A toy quadcopter is switched on by pressing a button in the top of its canopy, which must work a tactile switch (1.6 N, 0.25 mm travel, plunger 3.5 mm across) on a board far below, spring back by itself, be found by touch and never rest on the switch. Measured from the centre of the plunger's top, the canopy's outer surface is 19.7 mm up and falls about 1 mm toward the rear; its opening is a 12.2 mm circle on the plunger's axis, running into a slot 7.2 mm wide that ends 11.6 mm behind. A round canopy post, 3.2 to 3.4 mm across, stands 16.5 mm behind the axis, between a collar's upward face at 10.9 mm and a shoulder's downward face at 16.9 mm; 100,000 are needed a year.

The button needs a spring, a guide and a long reach, and one ABS moulding can give all three. An 11 mm cap sits on a tongue 6 mm wide, with 0.6 mm clear round both in the opening, and 0.1 mm at the tongue's rear end. The tongue's root steps down to a sleeve 6 mm high, which fills the space between collar and shoulder and is clamped there without a screw of its own.

A tapered stem under the cap ends 0.4 mm above the plunger, so a press takes 0.4 + 0.25 = 0.65 mm. The cap tilts about a line some 10 mm behind it, so the tip of the 18 mm stem also swings by about 1.1 mm. The plunger's radius is 1.75 mm, so the stem's centre stays on it.

Cap and tongue are about 1 mm thick and follow the canopy's curve. A ring and bar with a level top, raised 0.1 mm at the front and 0.7 mm at the rear, guide the finger. The mould parts along the tongue and needs no side core.

The model, in build123d:

```python
"""Power button. z points up and -y to the rear; the centre of the plunger's top is at (0, -16.5, 37.3)."""

import functools
import math
from build123d import *

WALL = 0.9
BOSS_R = 1.6
DECK = 47
CROWN = [(-60, 51.2), (-35, 55.2), (-10, 57.4), (15, 58), (40, 56.4), (58, 53.1), (72, 48)]  # y, z on the centre line
CROWN_DROP = [(12, 1.2), (20, 3.8), (29, 10.5)]  # x, fall from the centre line
CANOPY_SCREWS, COLLAR_H = [(0, 44), (0, -33)], 1.2
BUTTON_Y = -16.5
BUTTON_Z = 57
BUTTON_R = 5.5
TONGUE_W = 6
TONGUE_ROOT = -28
BUTTON_FOOT = 54.2  # top of the button's sleeve, under the canopy
BOARD_Z = 27
BOARD_T = 0.8
SWITCH_H = 9.5
STEM_GAP = 0.4


def tan(degrees):
    return math.tan(math.radians(degrees))


def turned(*profile, arc=360):
    """The profile (r, z) revolved about z."""
    with BuildPart() as solid:
        with BuildSketch(Plane.XZ.rotated((0, 0, -arc / 2 if arc < 360 else 0))):
            with BuildLine():
                Polyline(*profile, close=True)
            make_face()
        revolve(axis=Axis.Z, revolution_arc=arc)
    return solid.part


def post(r, z0, z1, draft=0.6):
    """A round post or core pin from its root at z0 to its tip of radius r at z1."""
    return turned((0, z0), (r + abs(z1 - z0) * tan(draft), z0), (r, z1), (0, z1))


def bar(points, width, plane=Plane.XZ):
    """A side view, given as points on the plane, drawn to both sides of it."""
    with BuildPart() as solid:
        with BuildSketch(plane):
            with BuildLine():
                Polyline(*points, close=True)
            make_face()
        extrude(amount=width / 2, both=True)
    return solid.part


@functools.cache
def dome(depth=0):
    """All that lies under the canopy's crowned top, sunk by depth."""
    sections = []
    for y, z in CROWN:
        half = [(x - depth * 2 * drop / x * 0.8, z - drop - depth) for x, drop in CROWN_DROP]
        arch = [Vector(-x, y, h) for x, h in half[::-1]] + [Vector(0, y, z - depth)] + [Vector(x, y, h) for x, h in half]
        feet = [arch[-1], Vector(arch[-1].X, y, 30), Vector(arch[0].X, y, 30), arch[0]]
        sections.append(Face(Wire([Edge.make_spline(arch, parameters=[-29, -20, -12, 0, 12, 20, 29]), *(Edge.make_line(a, b) for a, b in zip(feet, feet[1:]))])))
    with BuildPart() as body:
        loft(sections)
    return body.part


def keyhole(grow=0):
    """The power button and its tongue, seen from above."""
    with BuildPart() as body:
        with BuildSketch(Plane.XY.offset(BUTTON_Z - 3)):
            with Locations((0, BUTTON_Y)):
                Circle(BUTTON_R + grow)
                Rectangle(TONGUE_W + 2 * grow, BUTTON_Y - TONGUE_ROOT + grow / 6, align=(Align.CENTER, Align.MAX))
        extrude(amount=5)
    return body.part


@functools.cache
def make_power_button():
    sleeve_y, foot, sleeve_r = CANOPY_SCREWS[1][1], DECK + COLLAR_H, BOSS_R + 0.2
    with BuildPart() as button:
        add(keyhole())
        add(dome(), mode=Mode.INTERSECT)
        add(dome(WALL + 0.1), mode=Mode.SUBTRACT)
        with BuildSketch(Plane.XY.offset(BUTTON_Z - 0.6)):  # raised ring and bar, by which a finger finds the button
            with Locations((0, BUTTON_Y)):
                Circle(3.5)
                Circle(2.5, mode=Mode.SUBTRACT)
                with Locations((0, -2.4)):
                    Rectangle(2.8, 4, mode=Mode.SUBTRACT)
                    Rectangle(1, 5)
        extrude(amount=0.95)
        with Locations((0, BUTTON_Y)):  # stem over the switch
            add(post(0.85, BUTTON_Z - 0.5, BOARD_Z + BOARD_T + SWITCH_H + STEM_GAP, 0.8))
        # the tongue's root steps down to a sleeve on the canopy's post
        add(bar([(sleeve_y, BUTTON_FOOT - 1.2), (TONGUE_ROOT + 1.2, BUTTON_FOOT - 1.2), (TONGUE_ROOT + 1.2, BUTTON_FOOT + 1.2), (TONGUE_ROOT, BUTTON_FOOT + 1.2), (TONGUE_ROOT, BUTTON_FOOT), (sleeve_y, BUTTON_FOOT)], TONGUE_W, Plane.YZ))
        with Locations((0, sleeve_y)):
            add(post(sleeve_r + 1.05, BUTTON_FOOT, foot))
            add(post(sleeve_r, foot, BUTTON_FOOT), mode=Mode.SUBTRACT)
    return button.part


result = make_power_button()
```
